This case holds the drive of an electric quarter-turn valve. The origin is on the upright output axis, at the worm's height; seen from the front, x runs right and y to the rear.

It stands on a face 48 mm below, with four M8 bolts on Ø70. The output shaft runs in a bush of Ø34 x 15 below a Ø54 wheel and in one of Ø23 with a Ø30 flange above it; an O-ring on its foot needs a Ø35 bore. The worm lies along y at x = 36. Its rear bearing, Ø26 x 8, pushes back with up to 4.2 kN; its front bearing sits in a plate at y = −32, which also carries a Ø60 x 55 motor at x = −60. Two adjustable M8 stops at x = ±17, z = 15 each take 4.8 kN from the front. Mains terminals and two M16 cable glands need their own room. Four switches, worked by cams on the output shaft, and the motor's capacitor stand on top. Screwed covers with gaskets close the front, the top and the right end. Surroundings reach 50 °C, with water jets; 3,000 a year.

So many rooms, bosses and seats in one piece suit die casting at 3,000 a year, in A380. The main core draws forward and leaves one open room for motor, gears and wheel. Slides form the top deck, the mounting pad and the terminal box at the right end. The back wall is 4 mm, and faces along the draw have about 1° of draft.

Precise seats are machined. All bores for the output shaft are cut from below, so they share one axis; a Ø31 passage lets the upper bush's Ø30 flange through. The rear bearing seat and the plate's dowel holes are cut from the front together, which lines up the worm's two bearings.

Each stop screw has 14 mm of M8 thread in a boss that runs through the back wall. One web leads the left screw's thrust into the floor, another the right screw's into the bearing boss. Ribs stand behind the plate's screws. A wall with three wire holes separates the terminals from the drive.

The model, in CadQuery:

```python
"""Housing."""

import math
import cadquery as cq


class Holes:
    """Places on a face, the face's height, diameter, depth."""

    def __init__(self, at, top, d, depth):
        self.at, self.top, self.d, self.depth = at, top, d, depth


FRONT, END, TOP = cq.Plane.named("XZ"), cq.Plane.named("YZ"), cq.Plane.named("XY")
BACK = cq.Plane(origin=(0, 0, 0), xDir=(-1, 0, 0), normal=(0, 1, 0))
BOTTOM = cq.Plane(origin=(0, 0, 0), xDir=(1, 0, 0), normal=(0, 0, -1))
CENTRE = [(0, 0)]
PITCH = {2: 0.4, 2.5: 0.45, 3: 0.5, 4: 0.7, 5: 0.8, 6: 1, 8: 1.25, 16: 1.5}
CHIP_ROOM = 2  # pitches of drilled hole under a thread
DOWEL_D = 4
DOWEL_FIT = 0.02
LEAD_IN, BUSH_LEAD_IN = 1.4, 0.8  # a bore that takes O-rings, or a bush, is so much wider at its mouth


def polar(radius, angle):
    return radius * math.cos(math.radians(angle)), radius * math.sin(math.radians(angle))


def circle_of(d, count, start=0):
    return [polar(d / 2, start + 360 * k / count) for k in range(count)]


def grid(us, vs):
    return [(u, v) for u in us for v in vs]


def mirrored(half):
    return [(u, -v, *rest) for u, v, *rest in half] + half[::-1]


F07 = circle_of(70, 4, 45)  # ISO 5211 F07
H_FRONT, H_BACK, H_LEFT, H_END, H_DECK, H_PAD = 55, 46, -96, 88, 45, 48
WALL, DRAFT, SLIDE_DRAFT = 4, 1, 2
BAY, WAIST, BOX_X, BOX_Z = 42, 37, 53, (-44, 41)  # half heights of motor bay and waist; the terminal box
SHOULDER = [(H_LEFT, BAY, 7), (-29, BAY, 6), (-22, WAIST, 6)]
RIM_W, MOTOR_BAY = 12, ((H_LEFT + 1, -25), (1.6 - BAY, BAY - 1.6))  # it steps in behind the rim that takes the cover
DECK, PAD = ((-46, 64), (-50, 40)), ((-44, 44), (-41, 47))
ROOM = [(-92, 32, 3), (-84, 32, 2.5), (-82, 37, 3), (-47, 37, 3), (-45, 32, 2.5), (-30, 32, 3), (-26, 33, 3), (64, 33, 3)]
LEDGE, CHAMBER, CHAMBER_X, BOX_FLOOR = 32, 22, -36, 68  # the gear plate's seat; half height and end of the wheel's room
WELL_BACK = 35  # end of the wells that deck and pad have over that room
COVER_TAPS = Holes(grid((-88, -33.5), (-36, 36)) + grid([69], (-30, 30)), H_FRONT, 5, 9.5)
DECK_TAPS = Holes(grid((-40, 49), (-44, 34)), H_DECK, 5, 8.5)
BOX_TAPS = Holes(grid((-49, 40), (-36, 33)), H_END, 5, 14)
BOX_ROOM = ((WALL - H_FRONT, H_BACK - WALL), (-38.5, 36))
F07_TAPS = Holes(F07, H_PAD, 8, 19)
PLATE_TAPS = Holes(grid((-14, 55), (-27, 27)), LEDGE, 5, 9.5)
DOWEL_HOLES = Holes(grid([40], (-27, 27)), LEDGE - 1, DOWEL_D - DOWEL_FIT, 8)
SEAL_BORE = Holes(CENTRE, H_PAD, 35, 8)  # the lower bush passes it without touching
LOWER_BORE = Holes(CENTRE, H_PAD - SEAL_BORE.depth, 34, 16)  # ends in a shoulder
UPPER_BORE = Holes(CENTRE, -CHAMBER, 23, 11)
FLANGE_SEAT = Holes(CENTRE, 1 - CHAMBER, 31, 1)
SHAFT_PASSAGE = Holes(CENTRE, LOWER_BORE.top - LOWER_BORE.depth, FLANGE_SEAT.d, 3.5)
HUB_TOP = CHAMBER + UPPER_BORE.depth
STOP_TAPS = Holes(grid((-17, 17), [15]), H_BACK + 1, 8, 15)
GLAND_TAPS = Holes(grid([-77], (-20, 11)), H_BACK + 4, 16, 9)  # M16 x 1.5, one for the mains cable and one for the signals
LEAD_HOLE = Holes([(-24.5, 28.5)], CHAMBER + WALL, 8, 6)
WIRE_HOLES = Holes(grid((-10, 5.5, 21), [30.5]), BOX_FLOOR - WALL, 8, 7)
EARTH_TAP = Holes([(-44, -8)], BOX_FLOOR + 8, 4, 8.2)
SKIN = 3
COVER_OUTLINE = mirrored(SHOULDER + [(76, WAIST, 7)])
WORM_X = 36
MODULE = 0.8
PINION_Z = 16
GEAR_Z = 64
CENTRES = MODULE * (PINION_Z + GEAR_Z) / 2
MOTOR_X = WORM_X - 3 * CENTRES
WORM_SHOULDERS = (-33, 29)
BEARING_D = 26
BEARING_W = 8
BEARING_RELIEF = 21
BEARING_SHIM = 0.5  # picked to leave the pair no end play
REAR_SEAT = Holes([(WORM_X, 0)], WORM_SHOULDERS[0], BEARING_D, BEARING_W + BEARING_SHIM)
REAR_RELIEF = Holes(REAR_SEAT.at, REAR_SEAT.top, BEARING_RELIEF, REAR_SEAT.depth + 1)
CAMS_AT = 37
SWITCH_HOLES = grid((-4.75, 4.75), [0])
SWITCH_TRIP, OVERTRAVEL = 14.8, 0.6  # from the line of its holes, the roller is free at 16.8, trips at 14.8 and bottoms at 14
BARRIER_T = 1
LOBE_R = 12.7
SWITCH_AT = (LOBE_R + SWITCH_TRIP - OVERTRAVEL, -7)
SWITCH_TAPS = Holes([(SWITCH_AT[0], SWITCH_AT[1] + u) for u, _ in SWITCH_HOLES], CAMS_AT - BARRIER_T / 2, 2, 5.6)
CAPACITOR_TAP = Holes([(-18, -33.5)], WAIST + 2, 4, 7)
CLIP_TAPS = Holes([(-10, 20), (33, 15)], HUB_TOP, 4, 6.7)  # two P-clips hold the mains wires
STRIP_AT = (-4, -1)
POLE_PITCH = 8
STRIP_TAPS = Holes([(STRIP_AT[0] + k * POLE_PITCH, STRIP_AT[1]) for k in (-3, 3)], BOX_FLOOR, 2.5, 6)


def rounded(corners):
    """The face within corners (u, v, radius)."""
    shape = cq.Sketch().polygon([c[:2] for c in corners + corners[:1]])
    for u, v, radius in corners:
        shape = shape.reset().vertices(cq.selectors.NearestToPointSelector((u, v, 0))).fillet(radius)
    return shape.reset()


def oblong(us, vs, radius):
    (u0, u1), (v0, v1) = sorted(us), sorted(vs)
    return rounded([(u0, v0, radius), (u1, v0, radius), (u1, v1, radius), (u0, v1, radius)])


def level(side, height):
    return cq.Workplane(side).workplane(offset=height)


def flare(height, angle):
    return height * math.tan(math.radians(angle))


def drafted(shape, side, start, end, angle=SLIDE_DRAFT, edge=0):
    """A pad or pocket that narrows from height start to height end, with its far edge rounded."""
    pad = level(side, start).placeSketch(shape).extrude(end - start, taper=angle)
    if edge:
        far = cq.selectors.DirectionMinMaxSelector(side.zDir * (end - start))
        pad = pad.faces(far).edges().fillet(edge)
    return pad


def bosses(side, places, d, start, end, angle=SLIDE_DRAFT):
    """Round bosses, d across at their tops."""
    boss = cq.Solid.makeCone(d / 2 + flare(end - start, angle), d / 2, end - start)
    return level(side, start).pushPoints(places).eachpoint(lambda place: boss.moved(place), True)


def drill(body, side, *sets):
    for holes in sets:
        body = body.cut(level(side, holes.top - holes.depth).pushPoints(holes.at).circle(holes.d / 2).extrude(holes.depth))
    return body


def core_of(thread):
    pitch = PITCH[thread.d]
    return Holes(thread.at, thread.top, round(thread.d - pitch, 1), thread.depth + CHIP_ROOM * pitch)


def tap(body, side, *sets):
    return drill(body, side, *sets, *map(core_of, sets))


def chamfered_bore(body, side, bore, wider=LEAD_IN):
    mouth = body.copyWorkplane(level(side, bore.top)).pushPoints(bore.at)
    return mouth.cskHole(bore.d, bore.d + wider, 60, bore.depth)


def inset(extent, by):
    return [(low + by, high - by) for low, high in extent]


def housing_casting():
    """The core draws forward; slides form the deck, the pad and the terminal box."""
    low, high = BOX_Z
    floor, rib = CHAMBER + WALL, 31.2
    box = [(BOX_X - 2, -WAIST, 2), (BOX_X, low, 4.5), (H_END + 20, low, 6), (H_END + 20, high, 6), (BOX_X + 8, high, 4.5), (BOX_X + 4, WAIST, 2)]
    housing = drafted(rounded([(MOTOR_X, -WAIST, 4), *box, (MOTOR_X, WAIST, 4)]), FRONT, H_FRONT, -H_BACK, DRAFT, 2)
    housing = housing.union(drafted(oblong(*MOTOR_BAY, 7), FRONT, H_FRONT, -H_BACK, DRAFT, 5))
    housing = housing.cut(level(END, H_END).rect(200, 200).extrude(30))
    housing = housing.union(drafted(rounded(COVER_OUTLINE), FRONT, H_FRONT, H_FRONT - RIM_W, DRAFT))

    for side, extent, top in ((TOP, DECK, H_DECK), (BOTTOM, PAD, H_PAD)):
        way = side.yDir.y
        wider = flare(top - WAIST + 3, SLIDE_DRAFT)
        frame = drafted(oblong(*inset(extent, -wider), 5 + wider), side, WAIST - 3, top)
        frame = frame.cut(drafted(oblong(*inset(extent, WALL + 2), 3), side, top, WAIST - 3))
        housing = housing.union(frame)
        housing = housing.cut(drafted(oblong(*inset(extent, WALL), 3), side, top, WAIST - 2, edge=1))
        well = oblong((CHAMBER_X + 5, extent[0][1] - 5), (way * (5 - LEDGE), way * WELL_BACK), 3)
        housing = housing.cut(drafted(well, side, WAIST, floor, edge=1.5))
        x, z = COVER_TAPS.at[3]  # a hump keeps the cover's middle screw blind
        hump = oblong((x - 4.5, x + 4.5), (way * (8.5 - H_FRONT), way * (14 - H_FRONT)), 1)
        housing = housing.union(drafted(hump, side, WAIST - 3, z + 4.5))
        for x in sorted({x for x, _ in PLATE_TAPS.at + DOWEL_HOLES.at if x < extent[0][1]}):  # ribs behind the gear plate's screws and dowels
            housing = housing.union(drafted(oblong((x - 5.5, x + 5.5), (way * (2 - LEDGE), way * -17), 4), side, floor - 1, rib))

    # lightens the heel of the terminal box
    heel = drafted(oblong((PAD[0][1] + 1, BOX_FLOOR - WALL), (-WELL_BACK, LEDGE - WALL), 3), BOTTOM, -low, floor, edge=1)
    heel = heel.union(drafted(oblong((BOX_X + WALL, BOX_FLOOR - SKIN), (WALL - H_BACK, H_FRONT - WALL), 2), BOTTOM, -low, WAIST - 1, edge=1))
    heel = heel.cut(drafted(oblong((PAD[0][1] - 5, BOX_FLOOR), (17, H_FRONT), 3), BOTTOM, floor - 1, rib, edge=1))
    housing = housing.cut(heel)

    housing = housing.union(bosses(BOTTOM, CENTRE, SEAL_BORE.d + 7, floor - 1, H_PAD, 1.5))
    housing = housing.union(bosses(BOTTOM, F07, 16, floor - 1, H_PAD, 1.5))
    for x, v in F07[1:3]:  # webs tie the left bosses to the wall
        housing = housing.union(drafted(oblong((CHAMBER_X + 2, x), (v - 7, v + 7), 1), BOTTOM, floor - 1, WAIST - 2))
    housing = housing.union(bosses(TOP, CENTRE, UPPER_BORE.d + 8, floor - 1, HUB_TOP))
    housing = housing.union(bosses(TOP, DECK_TAPS.at[:3], 11.5, WAIST - 3, H_DECK))
    housing = housing.union(bosses(TOP, DECK_TAPS.at[3:], 10, floor - 1, H_DECK, 1.5))
    x, y = DECK_TAPS.at[2]
    housing = housing.union(bosses(TOP, [(x, y - 4)], 8, WAIST - 1, H_DECK - 3, 5))
    housing = housing.union(bosses(TOP, CLIP_TAPS.at, 9, floor - 1, CLIP_TAPS.top))
    x, y = SWITCH_AT
    housing = housing.union(drafted(oblong((x - 4, x + 3), (y - 9, y + 9), 2), TOP, floor - 1, SWITCH_TAPS.top))
    x, y = CAPACITOR_TAP.at[0]
    housing = housing.union(drafted(oblong((x - 6, x + 40), (y - 6, y + 6), 4), TOP, WAIST - 3, CAPACITOR_TAP.top))

    housing = housing.cut(drafted(oblong(*BOX_ROOM, 4), END, H_END, BOX_FLOOR, edge=0.6))
    housing = housing.cut(drafted(oblong((-29, 31), (floor - 1, BOX_ROOM[1][1]), 3), END, H_END, WIRE_HOLES.top))
    for y, z in BOX_TAPS.at:
        ys, zs = (y - math.copysign(6.5, y), y + math.copysign(5, y)), (z - math.copysign(6.5, z), z + math.copysign(5.5, z))
        housing = housing.union(drafted(oblong(ys, zs, 3), END, BOX_FLOOR - 1, H_END))
    for x, z in COVER_TAPS.at[4:]:
        zs = (z - math.copysign(6, z), z + math.copysign(9.5, z))
        housing = housing.union(drafted(oblong((1 - H_FRONT, 16 - H_FRONT), zs, 2), END, BOX_FLOOR - 1, x + 5))
    housing = housing.union(bosses(END, EARTH_TAP.at, 9, BOX_FLOOR - 1, EARTH_TAP.top))

    for way in (-1, 1):  # two grooves keep the back wall even
        groove = oblong((2 - BOX_FLOOR, -CHAMBER_X - 2), (way * floor, way * (WAIST - 4.5)), 2)
        housing = housing.cut(drafted(groove, BACK, H_BACK, WELL_BACK + SKIN, 4, 1))
    housing = housing.union(bosses(BACK, STOP_TAPS.at, 16, H_BACK - 1, STOP_TAPS.top))
    housing = housing.union(bosses(BACK, GLAND_TAPS.at, 21, H_BACK - 1, GLAND_TAPS.top))

    # motor bay, gear room and the wheel's lower room behind it
    room = drafted(rounded(mirrored(ROOM)), FRONT, H_FRONT, WALL - H_BACK, DRAFT, 1)
    wider = flare(LEDGE - 1 + H_BACK, DRAFT)
    for way in (-1, 1):
        block = oblong((CHAMBER_X - wider, H_END + wider), (way * (CHAMBER - wider), way * (60 + wider)), 3 + wider)
        room = room.cut(drafted(block, FRONT, -H_BACK, LEDGE - 1, DRAFT))
    housing = housing.cut(room)

    housing = housing.union(bosses(FRONT, PLATE_TAPS.at, 9, LEDGE - 2, LEDGE))
    housing = housing.union(bosses(FRONT, REAR_SEAT.at, BEARING_D + 2 * WALL, 1 - H_BACK, REAR_SEAT.top))
    housing = housing.union(bosses(FRONT, STOP_TAPS.at, 16, 1 - H_BACK, REAR_SEAT.top))
    (left, z), (right, _) = STOP_TAPS.at  # webs lead the stop screws' thrust into the floor and the bearing's boss
    for xs, zs in (((left - 3, left + 3), (-CHAMBER - 1, z)), ((right - 1, right + 12), (2, z + 2))):
        housing = housing.union(drafted(oblong(xs, zs, 1), FRONT, 1 - H_BACK, REAR_SEAT.top))
    return housing


housing = housing_casting()
housing = drill(housing, FRONT, REAR_SEAT, REAR_RELIEF, DOWEL_HOLES)
housing = tap(housing, FRONT, COVER_TAPS, PLATE_TAPS)
housing = chamfered_bore(housing, BOTTOM, SEAL_BORE)
housing = chamfered_bore(housing, BOTTOM, LOWER_BORE, BUSH_LEAD_IN)
housing = drill(housing, BOTTOM, SHAFT_PASSAGE, FLANGE_SEAT, UPPER_BORE)
housing = tap(housing, BOTTOM, F07_TAPS)
housing = drill(housing, TOP, LEAD_HOLE, CAPACITOR_TAP)
housing = tap(housing, TOP, DECK_TAPS, SWITCH_TAPS, CLIP_TAPS)
housing = drill(housing, END, WIRE_HOLES, STRIP_TAPS)
housing = tap(housing, END, BOX_TAPS, EARTH_TAP)
housing = drill(housing, BACK, STOP_TAPS, GLAND_TAPS)

result = housing
```
